- Floor plate of an indoor robot, 55 kg laden; 3,000 a year.
- Datum: plan centre, X forward, mm.
- Room: inside the base pan, rounded, 488×456.
- Door-side castor, M10 stem, (−167,0): 170 N, up to 22 off the stem.
- Rocker forks, M5: (73,±92.8), (73,±112.8), (97,±102.8).
- Body pillars, M6: (−110,±186), (194,±146).
- Battery, 126×150, passes at (−41,0); its tray, M5: (33,±89), (−31,±89), (−95,±89).
- Wheels, 165×45, (40,±180), castor seats, 24 wide, (162,±116), and the arms between them, 8 thick, at y ±144 from x 21 to 174, rock through it; so do the axle nuts, M16, and the motor cables, inside the arms at x 40.
- M4: pan (−195,±110), (−72,±200), (70,±40), (142,±186), (218,±64); strap (−1,±89), (−81,±89); drive (116,±70), (164,±70); shelf (112,±93.5), (168,±93.5); computer (−143±28,132±25).
- Cliff sensors, nose 10, M3 26 apart: (190,±118), (−198,±72).
- Passing: leads and nuts of the charge studs, which end 18 below the plate (220,±32), breaker 30×16 (−78,−150), hose 8 (−75,135), battery leads (58,0).

Nearly everything here is a hole at a given place, so a flat laser-cut plate does the job without tooling. I choose 4 mm mild steel. M4 screws and the battery tray's M5 get five threads or more straight in the plate. The forks' screws pass through 5.5 mm holes to nuts. The castor's M10 would get fewer than three, so its place is a 12.5 mm hole for a weld nut.

The outline is 486 × 454 mm, 1 mm inside the pan all round. The battery's opening is 127.5 × 151.5 mm, which keeps the pack from sliding. The breaker's is 33 × 19 mm and keeps it from turning.

The weak place is at the battery's forward corners, where about 30 mm of plate is left on each side: 17.5 mm from the opening to the tray's screw hole (33,±89), and 12.5 mm from there to the bay of the motor cable. Taking the castor's load with its longest lever, 170 N × 218 mm on 60 × 4² / 6 = 160 mm³ gives 232 MPa. That is almost the full yield of S235, so any bump needs help from the structure on the pillars. Zinc plating follows once the nut is welded on.

CAD program (CadQuery, mm):

```python
"""Chassis."""

import math
import cadquery as cq

HALF_LENGTH = 250
HALF_WIDTH = 234
SIDE_R = 410
CORNER_R = 115
CLEARANCE = {3: 3.4, 4: 4.5, 5: 5.5, 6: 6.6}  # ISO 273 medium
PAN_WELLS = [(x, s * y) for x, y in ((-195, 110), (-72, 200), (70, 40), (142, 186), (218, 64)) for s in (1, -1)]
HOSE = (8, 6)
HOSE_AT = (-75, 135)  # where it passes chassis and pan
CHASSIS_T = 4
PILLARS = [(x, s * y) for x, y in ((-110, 186), (194, 146)) for s in (1, -1)]
GROMMET_HOLE = 25
GROMMET_WALL = 2.5
CASTORS = [(-167, 0), (162, 116), (162, -116)]  # the two in the corners of the face side
WELD_NUT = (17, 8, 12.5)  # DIN 929 M10: flats, height and hole
PIVOT_X = 88
ARM_Y = 144
ARM_T = 8
ARM_INSIDE = ARM_Y - ARM_T / 2
BUSH_FLANGE = 1
END_PLAY = 0.2
FORK_WIDTH = 72
FORK_SETBACK = 4
FORK_Y = ARM_INSIDE - END_PLAY - BUSH_FLANGE - FORK_WIDTH / 2
BRACKET_HOLES = [(-11, 10), (-11, -10)]  # from the middle of the fork
FORK_HOLES = [*BRACKET_HOLES, (13, 0)]
CHASSIS_BAYS = [((-52, 131), (153, 250), 5), ((10, 131), (137, 170), 5), ((120, 182), (137, 153), 3), ((141, 182), (101, 150), 3),
                ((17, 62), (126, 150), 5), ((28, 51), (104, 150), 5)]
BATTERY = (126, 150, 170)  # it stands on a tray that is screwed under the chassis, and comes out downward
BATTERY_X = -41
BATTERY_PLAY = 1.5
BATTERY_TRAY_X = BATTERY_X + 10  # it runs on under the plugs
BATTERY_SCREW_Y = 89
BATTERY_SCREWS = [(x, s * BATTERY_SCREW_Y) for x in (64, 0, -64) for s in (1, -1)]
STRAP_SCREWS = [(x, s * BATTERY_SCREW_Y) for x in (40, -40) for s in (1, -1)]
BATTERY_GROMMET = (58, 0)
BAY_X = 140
DRIVE_HOLES = [(x, y) for x in (24, -24) for y in (70, -70)]
SHELF_HOLES = [(x, y) for x in (28, -28) for y in (93.5, -93.5)]
COMPUTER_AT = (-143, 132)
COMPUTER_HOLES = [(x, y) for x in (28, -28) for y in (25, -25)]
BREAKER_AT = (-78, -150)
BREAKER = (30, 16, 38)
CLIFF_SENSORS = [(x, s * y) for x, y in ((190, 118), (-198, 72)) for s in (1, -1)]
CLIFF_PITCH = 26
CONTACT_X = 220
CONTACTS = [(CONTACT_X, 32), (CONTACT_X, -32)]
SIDES = (1, -1)


def shifted(points, dx, dy=0):
    return [(x + dx, y + dy) for x, y in points]


def both_sides(x, y):
    return [(x, y), (x, -y)]


FORKS = both_sides(PIVOT_X - FORK_SETBACK, FORK_Y)
FORK_SCREWS = [point for fork in FORKS for point in shifted(FORK_HOLES, *fork)]
CLIFF_SCREWS = [(x, y + s * CLIFF_PITCH / 2) for x, y in CLIFF_SENSORS for s in SIDES]


def arc_centres():
    """Centres of the plan's arcs at +X, at +Y and in the corner between them, and the way into that corner."""
    end, side = cq.Vector(HALF_LENGTH - SIDE_R, 0, 0), cq.Vector(0, HALF_WIDTH - SIDE_R, 0)
    span = side - end
    across = cq.Vector(0, 0, 1).cross(span.normalized())
    corner = (end + side) * 0.5 + across * math.sqrt((SIDE_R - CORNER_R) ** 2 - span.Length ** 2 / 4)
    return end, side, corner, across


def plan(inset):
    """The rounded square of the covers, drawn in by inset."""
    end, side, corner, across = arc_centres()
    a, m, b = (corner + way.normalized() * (CORNER_R - inset) for way in (corner - end, across, corner - side))
    half = [(HALF_LENGTH - inset, 0), (a.x, a.y), (m.x, m.y), (b.x, b.y), (0, HALF_WIDTH - inset), (-b.x, b.y), (-m.x, m.y), (-a.x, a.y)]
    points = [(s * x, s * y) for s in SIDES for x, y in half]
    outline = cq.Workplane("XY").moveTo(*points[-1])
    for k in range(0, 16, 2):
        outline = outline.threePointArc(points[k], points[k + 1])
    return outline.close()


def holes(points, d):
    return cq.Workplane("XY").pushPoints(points).circle(d / 2).extrude(CHASSIS_T)


def windows(points, length, width, radius):
    """Rounded rectangles through the chassis."""
    return cq.Workplane("XY").pushPoints(points).rect(length, width).extrude(CHASSIS_T).edges("|Z").fillet(radius)


def chassis_taps():
    """The chassis's tapped holes by thread."""
    return {3: CLIFF_SCREWS,
            4: PAN_WELLS + shifted(STRAP_SCREWS, BATTERY_X) + shifted(DRIVE_HOLES + SHELF_HOLES, BAY_X) + shifted(COMPUTER_HOLES, *COMPUTER_AT),
            5: shifted(BATTERY_SCREWS, BATTERY_TRAY_X)}


def chassis_blank():
    blank = plan(7).extrude(CHASSIS_T)
    for (x0, x1), (y0, y1), radius in CHASSIS_BAYS:
        blank = blank.cut(windows(both_sides((x0 + x1) / 2, (y0 + y1) / 2), x1 - x0, y1 - y0, radius))
    return (
        blank
        # keeps the battery from sliding
        .cut(windows([(BATTERY_X, 0)], BATTERY[0] + BATTERY_PLAY, BATTERY[1] + BATTERY_PLAY, 8))
        .cut(windows(CONTACTS, 72, 28, 6))
        # keeps the main switch from turning
        .cut(windows([BREAKER_AT], BREAKER[0] + 3, BREAKER[1] + 3, 2))
        # open toward the castors' bays
        .cut(cq.Workplane("XY").pushPoints(shifted(CLIFF_SENSORS[:2], -6)).slot2D(24, 12).extrude(CHASSIS_T))
        .cut(holes(CLIFF_SENSORS[2:], 12))
        .cut(holes(PILLARS, CLEARANCE[6]))
        .cut(holes(CASTORS[:1], WELD_NUT[2]))
        .cut(holes(FORK_SCREWS, CLEARANCE[5]))
        .cut(holes([BATTERY_GROMMET], GROMMET_HOLE))
        .cut(holes([HOSE_AT], HOSE[0] + 2 * GROMMET_WALL))
    )


chassis = chassis_blank()
for thread, points in chassis_taps().items():
    chassis = chassis.cut(holes(points, thread))

result = chassis
```
